- **Job:** close a small drone camera's housing and hang it under the battery box. The origin is at the rim's height, above the lens head's tilt axis; x points to the rear.
- **Housing:** the rim runs from x = −5 to 40 and is 24 mm wide, with 2 mm corners.
- **Battery box:** flat underside, no more than 1.5 mm above the rim, with pilots for 1.7 mm screws at (17, ±19.2).
- **Recorder board:** top at −7.3 mm. Two 1.7 × 6 mm screws come up through housing and board at (15, ±6.8), 4 mm of each standing above the board.
- **Lens head:** 3 mm pivots, axis at −6 mm, lie in 3.2 mm slots that open upward through cheeks at |y| = 6.3 to 7.4. They must not lift out. The head's top is at −1.4 mm when level, and it must not tilt higher.
- **Card:** the rear wall has a 12 mm wide slot, open to the rim; the card's top is at −6 mm.
- **Load:** 9 g of camera in a hard landing at 26 g, or 2.3 N.
- **Quantity:** 60,000 a year.

One moulding can close the housing and also lock what lies in it. The lid is a 1.2 mm ABS plate with the rim's outline. Two ears reach out to the battery box's screws. The 2.3 N load is small, so the ears need no ribs.

Everything else hangs from its underside:
- Two 4.2 mm bosses come down to the board. The screws from below pull housing, board and lid together, so one pair of screws does three jobs.
- Two tongues, 3 mm wide, fill the pivot slots to 0.1 mm above the pivots. The head cannot jump out in a crash.
- A rib 6 mm wide ends at −1.4 mm, ahead of the tilt axis. The head's top meets it when level.
- A wider tongue closes the card slot down to 0.6 mm above the card.

The top is flat, so it seats against the box and serves as the mould's parting face. The bosses and tongues all draw downward.

The part in CadQuery (millimetres):

```python
"""Camera lid. Closes the shell, holds the trunnions and the recorder down, and has the ears for the battery box.

Drawn in the aircraft's axes: the brief's origin lies at (-26, 0, 25.3) here.
"""

import cadquery as cq

DRAFT, FINE_DRAFT = 1, 0.6
WALL = 1.2
PILOT_D = 1.35
CLEAR_D = 1.9
BOSS_D = 4.2
BOX_Z = 26.5
CAMERA_FRONT, CAMERA_REAR, CAMERA_WIDTH, CAMERA_Z, CAMERA_WALL = -31, 14, 24, 12, 1.1
CAMERA_RIM = BOX_Z - WALL
CAMERA_EARS = [(-9, y) for y in (-19.2, 19.2)]
CAMERA_SCREWS = [(-11, y) for y in (-6.8, 6.8)]
TILT_X = -26
TILT_Z = CAMERA_Z + 7.3
HEAD_FRONT = 5
HEAD_WIDTH = 11
HEAD_HEIGHT = 9.2
TRUNNION_D = 3
CHEEK_GAP = 0.8
RECORDER_Z = CAMERA_Z + 5
CARD = (15, 11, 1)  # microSD
CARD_Z = RECORDER_Z + 1.3

BOX_PILOT_DEPTH = 6
CHEEK_Y = HEAD_WIDTH / 2 + CHEEK_GAP
SLOT_HALF = TRUNNION_D / 2 + 0.1
CARD_SLOT_HALF = CARD[1] / 2 + 0.5


def hanging(points, z):
    """A workplane under the lid, facing down, with its x along the aircraft's y; and the depth from there to z."""
    plane = cq.Workplane("YX", origin=(0, 0, CAMERA_RIM))
    return plane.pushPoints([(y, x) for x, y in points]), CAMERA_RIM - z


head_top = TILT_Z + HEAD_HEIGHT / 2

plate = (
    cq.Workplane("XY", origin=((CAMERA_FRONT + CAMERA_REAR) / 2, 0, CAMERA_RIM))
    .box(CAMERA_REAR - CAMERA_FRONT, CAMERA_WIDTH, WALL, centered=(True, True, False))
    .edges("|Z")
    .fillet(2)
)
ears = (
    cq.Workplane("XY", origin=(CAMERA_EARS[0][0], 0, CAMERA_RIM))
    .slot2D(2 * CAMERA_EARS[1][1] + 6, 6, 90)
    .extrude(WALL)
)
ear_holes = (
    cq.Workplane("XY", origin=(0, 0, CAMERA_RIM))
    .pushPoints(CAMERA_EARS)
    .circle(CLEAR_D / 2)
    .extrude(WALL)
)

plane, depth = hanging(CAMERA_SCREWS, RECORDER_Z + 1)
bosses = plane.circle(BOSS_D / 2).extrude(depth, taper=DRAFT)

cheek_middle = CHEEK_Y + 0.05 + CAMERA_WALL / 2
plane, depth = hanging([(TILT_X, side * cheek_middle) for side in (1, -1)], TILT_Z + SLOT_HALF)
cheeks = plane.rect(CAMERA_WALL, TRUNNION_D).extrude(depth, taper=FINE_DRAFT)

plane, depth = hanging([(CAMERA_REAR - CAMERA_WALL / 2, 0)], CARD_Z + CARD[2] + 0.6)
card_tab = plane.rect(2 * (CARD_SLOT_HALF - 0.2), CAMERA_WALL).extrude(depth, taper=FINE_DRAFT)

plane, depth = hanging([(TILT_X - HEAD_FRONT + 1.25, 0)], head_top)
head_stop = plane.rect(6, 1.1).extrude(depth, taper=DRAFT)  # stops the head level

pilots = (
    cq.Workplane("XY", origin=(0, 0, RECORDER_Z + 1))
    .pushPoints(CAMERA_SCREWS)
    .circle(PILOT_D / 2)
    .extrude(BOX_PILOT_DEPTH + 1)
)

result = (
    plate.union(ears)
    .cut(ear_holes)
    .union(bosses)
    .union(cheeks)
    .union(card_tab)
    .union(head_stop)
    .cut(pilots)
)
```
